- Keeps a robot's cable bundle, 27 mm across, out of the grease where it rises through the vertical axis. The tube stands still while the turret turns round it.
- Heights are from the base's mounting face.
- Base: a 60 mm bore from 278 to 310 mm, open below, then a 94 mm recess up to 315 mm. Four M5 taps on a 78 mm circle. One 8 mm grease drain at 36 mm radius, 27° clockwise from the nearest tap, seen from above.
- The reducer's end face lies at 315 mm; its bore is 71 mm.
- A gear with a 63 mm bore spins round the tube from 360 to 434 mm, at about 1,200 rpm.
- The turret's lip seal, for a 60 mm shaft, sits from 436 to 444 mm.
- Grease must reach the drain but not the cables.
- 1,500 a year.

Two seals and a spinning gear set the outside, so this is a turned part: C45 from hollow bar, blackened. The tube is 60 mm outside, which suits the lip seal and leaves 1.5 mm to the gear. A 54 mm bore gives the bundle twice its own width and leaves a 3 mm wall.

The lower end fills the base's bore, stands 4 mm out below it, and has a groove for an O-ring of 2 mm cord. The upper end tapers over its last 4 mm, from 60 mm to 56 mm, to lead it through the lip. A seal for a 60 mm shaft wants about 56 mm there; on an end of 58 mm the lip can catch. The taper leaves 1 mm of wall at the very top. There the outer edge is rounded to 0.5 mm for the lip, and the bore's edge has a 0.5 mm chamfer for the cables.

The seal also needs a hard, smooth track. Soft, turned C45 wears under the lip, and turning marks can carry grease past it to the cables. So from 434 to 444 mm the tube is induction-hardened to at least 45 HRC, about 1 mm deep, then plunge-ground to Ra 0.2 to 0.8 µm. This band starts 2 mm below the seal, because the lip sits at that end, towards the grease. The turning leaves 0.3 mm on the diameter for the grinding, which comes after the blackening. Last, the edge at 444 mm is polished, so that no burr cuts the lip.

The flange is 92 mm across and 4.8 mm thick, so it lies 0.2 mm below the reducer's face. Its four screws are countersunk for the same reason. Four 8 mm drain holes repeat every 90°, as the screws do, so one meets the base's drain whichever way round the tube is fitted.

The model, in FreeCAD:

```python
"""J1 cable tube."""

import math
import FreeCAD as App
import Part
from FreeCAD import Vector


def polar(radius, angle, centre=(0, 0)):
    return centre[0] + radius * math.cos(math.radians(angle)), centre[1] + radius * math.sin(math.radians(angle))


def circle(diameter, count, first=0):
    """Points on a bolt circle: so many, evenly spaced from the first angle."""
    return [polar(diameter / 2, first + k * 360 / count) for k in range(count)]


def groove(radius, middle):
    """The corners of a groove for an O-ring of 2 mm cord, in a spigot."""
    return [(radius, middle - 1.4), (radius - 1.5, middle - 1.4), (radius - 1.5, middle + 1.4), (radius, middle + 1.4)]


CLEAR = {3: 3.4, 4: 4.5, 5: 5.5, 6: 6.6, 8: 9, 10: 11, 12: 13.5, 16: 18, 20: 22}
LEAD_IN = 0.5
RV1_Z = 315
TUBE_SCREWS = circle(78, 4, first=45)
DRAIN_CIRCLE = circle(72, 4, first=198)
DRAIN_D = 8
TUBE_RING_Z = 298
# The lip seal's track, from 434 to 444, is induction-hardened to 45 HRC or more, then plunge-ground to Ra 0.2 to 0.8. Above it the end tapers to 56 across, to lead it through the lip.
J1_TUBE = [(27, 274), (29.98, 274), *groove(29.98, TUBE_RING_Z), (29.98, 310), (46, 310), (46, 314.8), (30, 314.8), (30, 444), (28, 448, 0.5), (27 + LEAD_IN, 448), (27, 448 - LEAD_IN)]
FLANGE_TOP = 314.8
SINK_D = 11.2


def outline(points):
    """A closed face through (radius, height) corners; a third number rounds that corner."""
    corners = [Vector(p[0], 0, p[1]) for p in points]
    edges = []
    first = last = None
    for i, p in enumerate(corners):
        start = end = p
        arc = None
        if len(points[i]) > 2:
            radius = points[i][2]
            before = (p - corners[i - 1]).normalize()
            after = (corners[(i + 1) % len(corners)] - p).normalize()
            half = before.getAngle(after) / 2
            start = p - before * (radius * math.tan(half))
            end = p + after * (radius * math.tan(half))
            middle = p + (after - before).normalize() * (radius / math.cos(half) - radius)
            arc = Part.Arc(start, middle, end).toShape()
        if last is None:
            first = start
        else:
            edges.append(Part.LineSegment(last, start).toShape())
        if arc:
            edges.append(arc)
        last = end
    edges.append(Part.LineSegment(last, first).toShape())
    return Part.Face(Part.Wire(edges))


def broken(profile, size=LEAD_IN):
    """A turned outline with its square outside edges chamfered."""
    hand = sum(a[0] * b[1] - a[1] * b[0] for a, b in zip(profile, profile[1:] + profile[:1]))
    out = []
    for a, p, b in zip(profile[-1:] + profile, profile, profile[1:] + profile[:1]):
        corner = Vector(p[0], p[1], 0)
        before = corner - Vector(a[0], a[1], 0)
        after = Vector(b[0], b[1], 0) - corner
        if before.cross(after).z * hand > 0 and abs(before.dot(after)) < 1e-6 and min(before.Length, after.Length) > 2 * size:
            for q in (corner - before * (size / before.Length), corner + after * (size / after.Length)):
                out.append((q.x, q.y))
        else:
            out.append(p)
    return out


def turned(profile):
    """Revolves an outline (radius, height) about z."""
    return outline(profile).revolve(Vector(0, 0, 0), Vector(0, 0, 1), 360)


tube = turned(broken(J1_TUBE))

for x, y in TUBE_SCREWS:
    radius, rim = CLEAR[5] / 2, SINK_D / 2
    sink = rim - radius
    tube = tube.cut(Part.makeCylinder(radius, 6.8, Vector(x, y, FLANGE_TOP - 5.8)))
    tube = tube.cut(Part.makeCone(radius, rim + 1, sink + 1, Vector(x, y, FLANGE_TOP - sink)))

for x, y in DRAIN_CIRCLE:
    tube = tube.cut(Part.makeCylinder(DRAIN_D / 2, 6.8, Vector(x, y, RV1_Z - 6)))

result = tube
Part.show(result)
```
